The mast of a 1:20 forklift is tilted by hand and must stay put. On each side a plain 2 mm steel rod slides in a barrel, and the barrel supplies the friction.
- Pivot: a 2.5 mm steel pin, across the barrel, between lugs 4.3 mm apart.
- The rod's end travels between 1.25 and 10 mm from the pivot's centre. At the near end it must strike the pin itself, with up to 50 N.
- Friction on the rod: at least 0.7 N, at most 3 N, and as much as possible of it left after five years with the rod in place.
- The barrel passes through an opening 5.4 mm wide, centred on it, which ends at most 11.5 mm from the pivot. Its front must end within 22.6 mm of the pivot, where the rod's flattened part begins.
- It should look like a black hydraulic cylinder.
- 40,000 a year, indoors.

A plain tight bore would be simplest, but a closed ring is so stiff that a few hundredths of moulding scatter would change its grip several times over. I slit the mouth instead, 1 mm wide and 9 mm deep, which leaves two springy jaws. A lip inside each one is spread 0.25 mm by the rod and presses with about 6 N: 2 x 6 x 0.2 = 2.4 N of friction when new. Acetal relaxes, perhaps to a third of that, which is why I start near the upper limit. It slides well on steel, and is moulded in black.

The barrel is 5 mm in diameter and ends 20.8 mm from the pivot, so at least 10.8 mm of rod stays inside. The rod spreads the jaws to about 5.6 mm across, but they begin 11.8 mm from the pivot, beyond the opening. The bore, 2.1 mm at the mouth, runs right through the eye, and the rod can reach the pin.

The eye is 4 mm wide, with 0.15 mm of room each side. One slide cores the bore from the rear up to the lips; another forms the mouth and slit from the front.

The model, in FreeCAD:

```python
"""Tilt barrel."""

from math import radians, tan

import FreeCAD as App
import Part
from FreeCAD import Vector

DRAFT = 1
SLIT = 1
BARREL_D, BARREL_LENGTH, TILT_ROD = 5, 20.8, 2
RIVET_D = 2.5
BARREL_EYE = (5.4, 4)
BARREL_NECK = 4.6
BARREL_BORE, JAW_LENGTH, JAW_LIP = 2.1, 9, 1  # an upright slit makes two jaws of the barrel's mouth, with a lip just inside it
JAW_PRELOAD = 0.25  # four jaws press their rods with 6 N each, and hold 130 N mm against 35 of mast and load
SIDES = (-1, 1)

X = Vector(1, 0, 0)
Y = Vector(0, 1, 0)


def slope(angle):
    return tan(radians(angle))


def upright_prism(points, half_height):
    """Prism over an outline in x and y, reaching half_height above and below z = 0."""
    corners = [Vector(x, y, -half_height) for x, y in points]
    face = Part.Face(Part.makePolygon(corners + corners[:1]))
    return face.extrude(Vector(0, 0, 2 * half_height))


def barrel_bore():
    """Cored from the rear, right through the eye, and narrowed by a lip inside each jaw."""
    mouth, r, crest, lip = BARREL_LENGTH, BARREL_BORE / 2, BARREL_LENGTH - JAW_LIP, TILT_ROD / 2 - JAW_PRELOAD
    rear = -BARREL_EYE[0]
    rear_r = r + (mouth - rear) * slope(0.25)
    bore = Part.makeCone(rear_r, r, mouth - rear, Vector(rear, 0, 0), X)
    for s in SIDES:
        bore = bore.cut(
            upright_prism(
                [(mouth, s * (r + 0.1)), (crest + 0.3, s * lip), (crest - 0.3, s * lip), (crest - 1.3, s * (r + 0.1))],
                r,
            )
        )
    return bore


def barrel_slit():
    root = BARREL_LENGTH - JAW_LENGTH
    half = SLIT / 2
    root_half = half - JAW_LENGTH * slope(0.5)
    return upright_prism(
        [(root, -root_half), (BARREL_LENGTH, -half), (BARREL_LENGTH, half), (root, root_half)],
        BARREL_D / 2 + 0.5,
    )


barrel = Part.makeCylinder(BARREL_D / 2, BARREL_LENGTH - BARREL_NECK, Vector(BARREL_NECK, 0, 0), X)
barrel = barrel.makeChamfer(0.3, [e for e in barrel.Edges if isinstance(e.Curve, Part.Circle)])

half_eye = BARREL_EYE[1] / 2
draft = half_eye * slope(DRAFT)
neck_end = BARREL_NECK + 0.3
neck = Part.makeWedge(
    0, 0, -2, -2 + draft, draft,
    neck_end, half_eye, 2, 2 - draft, neck_end - draft,
)
rivet_r = (RIVET_D + 0.2) / 2
rivet_hole = Part.makeCone(rivet_r - draft, rivet_r, half_eye, Vector(0, 0, 0), Y)
eye_r = BARREL_EYE[0] / 2
eye = Part.makeCone(eye_r, eye_r - draft, half_eye, Vector(0, 0, 0), Y).fuse(neck).cut(rivet_hole)
eye = eye.fuse(eye.mirror(Vector(0, 0, 0), Y)).removeSplitter()

result = barrel.fuse(eye).removeSplitter().cut(barrel_bore()).cut(barrel_slit()).removeSplitter()
Part.show(result)
```
